- Carries a track sprocket's shaft through a robot's hull wall and lines it up with a gearhead inside.
- Datum: the wall's outer face, outward positive, mm.
- Gearhead: face at -7, with a 60 bore recess 3 deep and four M8 threads on an 80 circle. The wall and a bracket fill the space between; the tighter hole is 60.3.
- Bearings 20 x 47 x 14, starting at -9.4 and 38.5. Outside them a seal, 28 x 40 x 7, ends at 64.5.
- A steel ring of 58 bore finds its place on the housing and is then screwed to the track frame. It steadies the housing from 51.5 to 57.5.
- The turning sprocket hub begins at 66.5.
- Load: 1.5 kN across the shaft at 92.5.
- Mud and spray outside. 400 a year.

Bearings, gearhead and frame ring must share one axis, so this is one turned piece of 6061-T6. The inner pilot and both bearing seats are cut in a single setting.

The 59.96 mm pilot passes the wall and enters the gearhead's recess by 2.4 mm. The recess's floor is then 0.6 mm from the inner bearing and keeps it in. An 8 mm flange, 100 mm across, lies on the wall; four 9 mm holes let M8 screws clamp housing, wall, bracket and gearhead together.

The 57.95 mm nose fits the ring closely, because the ring carries 1.5 x 92.5 / 54.5 = 2.5 kN into the frame. The 46.98 mm bore grips the bearings through a wall of 5.5 mm. At 52.5 mm it steps down to 40 mm, which gives the outer bearing a shoulder and the seal its seat. The nose ends at 64.5 mm, 2 mm short of the hub.

The model, in CadQuery:

```python
"""Bearing housing. z runs outward along the shaft from the robot's middle; the wall's outer face, the brief's datum, is at z = 167.5."""

import cadquery as cq

LEAD_IN = 0.5  # chamfer on shaft ends and bores
HULL_HALF = 167.5
TUB_T = 2
WALL_IN = HULL_HALF - TUB_T
CLEAR = {3: 3.4, 4: 4.5, 5: 5.5, 6: 6.6, 8: 9, 12: 12.3}  # holes for screws and axles
SHAFT_BEARING = (20, 47, 14, 28.6)  # 6204-2RS
SEAL = (28, 40, 7)  # DIN 3760 lip seal
HOUSING_SEAT_D = SHAFT_BEARING[1] - 0.02
BRACKET_T = 5
GEAR_FACE = WALL_IN - BRACKET_T
GEAR_PILOT_D = 60
GEAR_RECESS = 3
GEAR_PCD = 80
HOUSING_FROM, HOUSING_TO = GEAR_FACE - GEAR_RECESS + 0.6, 232
HOUSING_FLANGE_D, HOUSING_FLANGE_T, HOUSING_D = 100, 8, 58
BEARING_X = (HOUSING_FROM, 206)
COLLAR_X = BEARING_X[1] + SHAFT_BEARING[2]

housing = (
    cq.Workplane("XY", origin=(0, 0, HOUSING_FROM))
    .circle((GEAR_PILOT_D - 0.04) / 2)
    .extrude(HULL_HALF - HOUSING_FROM)
    .faces(">Z")
    .workplane()
    .circle(HOUSING_FLANGE_D / 2)
    .extrude(HOUSING_FLANGE_T)
    .faces(">Z")
    .workplane()
    .circle((HOUSING_D - 0.05) / 2)
    .extrude(HOUSING_TO - HULL_HALF - HOUSING_FLANGE_T)
    .faces(">Z")
    .workplane()
    .hole(SEAL[1])
    .faces("<Z")
    .workplane()
    .hole(HOUSING_SEAT_D, COLLAR_X - HOUSING_FROM)
    .faces("<Z or >Z")
    .edges()
    .chamfer(LEAD_IN)
    .faces(">Z")
    .workplane()
    .polarArray(GEAR_PCD / 2, 45, 360, 4)
    .hole(CLEAR[8])
)

result = housing
```
